Both faces of an omni wheel are closed by this part, which traps nine 3 x 26 mm roller pins lying along the rim on an 81 mm circle, at 40 degree steps, in the plane where it meets the carrier; that plane is the datum. The rollers are 19 mm across and have 20 mm bushes, the two carriers between a wheel's covers are 19 mm thick, and six M4 x 30 pan-head screws with locknuts 5 mm high clamp the stack through a 47.5 mm circle of holes, 15 degrees from roller one and every 30 from there. Behind the plane the carrier is hollow out to 28 mm radius between 8.6 mm screw bosses, a 20 mm hub collar or washer needs free access at the middle, nothing may stand more than 9.5 mm above the plane, and 4,000 are needed a year, each roller bearing up to 69 N.

One moulding can serve both faces if it takes heads and nuts alike. Six of the twelve holes have round 8.3 mm seats for heads, 3.2 mm above the pins' plane. The other six have hexagons for nuts, 2 mm above it. The stack is 3.2 + 19 + 2 = 24.2 mm, so an M4 x 30 fills its locknut and ends 0.2 mm inside the 8 mm face.

Glass-filled nylon suits the spokes, and every seat opens along the axle, so two plain mould halves are enough. Half-round grooves hold the pins, and a rib in each spoke stops their ends.

A turn of 40° would line up the pins but not the screws. Three hollow pegs, 4.4 mm across and 25.7 mm from the axis, fit between the carrier's bosses only where the screw holes line up too.

A 25 mm opening clears the hub. A ring groove and small cores between the seats thin the thick places against sink marks. A low bead runs round the screws.

The model, in CadQuery:

```python
"""Carrier cover. Six round seats take screw heads and six hexagons take nuts, so that one moulding serves both faces.
Three pegs enter the carrier's rooms only where the screw holes are in line."""

from math import asin, cos, radians, sin, tan
import cadquery as cq

M4_CLEAR = 4.5
WHEEL_D = 100
ROLLERS = 9
ROLLER_D = 19
ROLLER_R = (WHEEL_D - ROLLER_D) / 2
PIN_D, PIN_L, PIN_PLAY = 3, 26, 0.04
HALF_T = 8
SPOKE_R, SPOKE_SLOPE_R, SPOKE_TIP_T, SPOKE_EDGE_R = 48, 40, 5.6, 1.5
POCKET_R, POCKET_W, POCKET_CORNER_R = 30.4, 20.5, 3
POCKET_BEVEL, POCKET_BEVEL_ANGLE = 2, 20
DRAFT = 1
WALL = 2
RIB = 1.6
SPOKE_CORE_DEPTH, CORE_CORNER_R = 3.8, 0.7
BOLT_CIRCLE, BOLT_HOLES = 47.5, 12
BOLT_ANGLES = [(k - 0.5) * 360 / BOLT_HOLES for k in range(BOLT_HOLES)]
HEAD_ANGLES = [a for k, a in enumerate(BOLT_ANGLES) if k % 4 < 2]
NUT_ANGLES = [a for k, a in enumerate(BOLT_ANGLES) if k % 4 >= 2]
HEAD_BORE, NUT_POCKET = 8.3, 7.2
HEAD_SEAT, NUT_SEAT = 3.2, 2  # heights above the pins' plane; an M4 x 30 passes its locknut and ends flush
RECESS_D = 25
COVER_GROOVE = (14.8, 17.6)  # radii of the coring round the recess
ROOT_CORE_R, ROOT_CORE_D = 27.3, 3.4  # coring between the bolt seats
FLOOR_T = 2.5
FACE_BEAD_R, FACE_BEAD_W, FACE_BEAD_H = 28.8, 1, 0.4  # the rim round the ring of screws
PEG_D = 4.4
PEG_H = 2.3
PEG_CHAMFER = 0.4
PEG_CORE_D = 2.5
COVER_PEG_R = 25.7
COVER_PEGS = 3


def ring(shape, count):
    """Copies of a shape, turned evenly about the Z axis."""
    return cq.Workplane("XY").polarArray(0, 0, 360, count).eachpoint(lambda loc: shape.val().moved(loc))


def spoked_disc():
    """The outer form that carrier and cover share: the pins' plane at z = 0, the face above it."""
    lean = tan(radians(DRAFT))
    tip = (SPOKE_R - 2 * lean * SPOKE_TIP_T, SPOKE_TIP_T)
    disc = (
        cq.Workplane("XZ")
        .polyline([(0, 0), (SPOKE_R, 0), tip, (SPOKE_SLOPE_R, HALF_T), (0, HALF_T)])
        .close()
        .revolve(360, (0, 0), (0, 1))
        .edges("%CIRCLE")
        .edges(">>Z[-2]")
        .fillet(SPOKE_EDGE_R)
    )
    outline = cq.Sketch().rect(WHEEL_D / 4, POCKET_W).vertices().fillet(POCKET_CORNER_R)
    lower = (
        cq.Workplane("XY", origin=(POCKET_R + WHEEL_D / 8, 0, 0))
        .placeSketch(outline)
        .extrude(HALF_T - POCKET_BEVEL, taper=-DRAFT)
    )
    bevel = cq.Solid.extrudeLinear(lower.faces(">Z").val(), cq.Vector(0, 0, POCKET_BEVEL), -POCKET_BEVEL_ANGLE)
    pocket = lower.union(cq.Workplane(obj=bevel))
    return disc.cut(ring(pocket, ROLLERS))


def row_half():
    """The spoked disc with its pin seats, and each spoke cored out either side of a rib that stops the pins."""
    half_pitch = radians(180 / ROLLERS)
    core_r = SPOKE_R - WALL
    side = POCKET_W / 2 + WALL
    start = asin(side / core_r)
    end = half_pitch - asin(RIB / 2 / core_r)
    inner = ((side * cos(half_pitch) + RIB / 2) / sin(half_pitch), side)
    first, middle, last = [(core_r * cos(a), core_r * sin(a)) for a in (start, (start + end) / 2, end)]
    core = (
        cq.Sketch()
        .segment(inner, first)
        .arc(first, middle, last)
        .close()
        .assemble()
        .vertices()
        .fillet(CORE_CORNER_R)
    )
    hollow = cq.Workplane("XY").placeSketch(core).extrude(SPOKE_CORE_DEPTH, taper=DRAFT)
    pin = (
        cq.Workplane("XZ", origin=(ROLLER_R, 0, 0))
        .circle((PIN_D + PIN_PLAY) / 2)
        .extrude((PIN_L + 0.2) / 2, both=True)
    )
    return (
        spoked_disc()
        .cut(ring(hollow, ROLLERS))
        .cut(ring(hollow.mirror("XZ"), ROLLERS))
        .cut(ring(pin, ROLLERS))
    )


def on_bolt_circle(angles, turn=0):
    r = BOLT_CIRCLE / 2
    return [cq.Location((r * cos(radians(a)), r * sin(radians(a)), 0), (0, 0, 1), a + turn) for a in angles]


def peg():
    slope = tan(radians(DRAFT))
    end_r = PEG_D / 2 - PEG_H * slope
    shoulder = PEG_H - PEG_CHAMFER * cos(radians(DRAFT))
    return (
        cq.Workplane("XZ")
        .polyline(
            [
                (0, 0),
                (PEG_D / 2, 0),
                (PEG_D / 2 - shoulder * slope, -shoulder),
                (end_r - PEG_CHAMFER, -PEG_H),
                (0, -PEG_H),
            ]
        )
        .close()
        .revolve(360, (0, 0), (0, 1))
    )


recess = cq.Workplane("XY").circle(RECESS_D / 2).extrude(HALF_T, taper=-DRAFT)
bolts = (
    cq.Workplane("XY")
    .pushPoints(on_bolt_circle(BOLT_ANGLES))
    .circle(M4_CLEAR / 2)
    .extrude(HALF_T, taper=-DRAFT)
)
heads = (
    cq.Workplane("XY", origin=(0, 0, HEAD_SEAT))
    .pushPoints(on_bolt_circle(HEAD_ANGLES))
    .circle(HEAD_BORE / 2)
    .extrude(HALF_T - HEAD_SEAT, taper=-DRAFT)
)
nuts = (
    cq.Workplane("XY", origin=(0, 0, NUT_SEAT))
    .pushPoints(on_bolt_circle(NUT_ANGLES, turn=30))
    .polygon(6, NUT_POCKET / cos(radians(30)))
    .extrude(HALF_T - NUT_SEAT, taper=-DRAFT)
)
cover = row_half().cut(recess).cut(bolts).cut(heads).cut(nuts)

inner, outer = COVER_GROOVE
depth = HALF_T - FLOOR_T
lean = depth * tan(radians(DRAFT))
groove = (
    cq.Workplane("XZ")
    .polyline([(inner, 0), (outer, 0), (outer - lean, depth), (inner + lean, depth)])
    .close()
    .revolve(360, (0, 0), (0, 1))
    .faces(">Z")
    .edges()
    .fillet(CORE_CORNER_R)
)
# the places of the pegs stay solid
root_angles = [radians(k * 360 / BOLT_HOLES) for k in range(BOLT_HOLES) if k % (BOLT_HOLES // COVER_PEGS)]
root_cores = (
    cq.Workplane("XY")
    .pushPoints([(ROOT_CORE_R * cos(a), ROOT_CORE_R * sin(a)) for a in root_angles])
    .circle(ROOT_CORE_D / 2)
    .extrude(depth, taper=DRAFT)
)
cover = cover.cut(groove).cut(root_cores)

peg_cores = (
    cq.Workplane("XY", origin=(0, 0, -PEG_H))
    .polarArray(COVER_PEG_R, 0, 360, COVER_PEGS)
    .circle(PEG_CORE_D / 2)
    .extrude(PEG_H + depth, taper=DRAFT)
)
cover = cover.union(ring(peg().translate((COVER_PEG_R, 0, 0)), COVER_PEGS)).cut(peg_cores)

bead_top = FACE_BEAD_W / 2 - FACE_BEAD_H / tan(radians(60))
bead = (
    cq.Workplane("XZ")
    .polyline(
        [
            (FACE_BEAD_R - FACE_BEAD_W / 2, HALF_T),
            (FACE_BEAD_R + FACE_BEAD_W / 2, HALF_T),
            (FACE_BEAD_R + bead_top, HALF_T + FACE_BEAD_H),
            (FACE_BEAD_R - bead_top, HALF_T + FACE_BEAD_H),
        ]
    )
    .close()
    .revolve(360, (0, 0), (0, 1))
)

result = cover.union(bead)
```
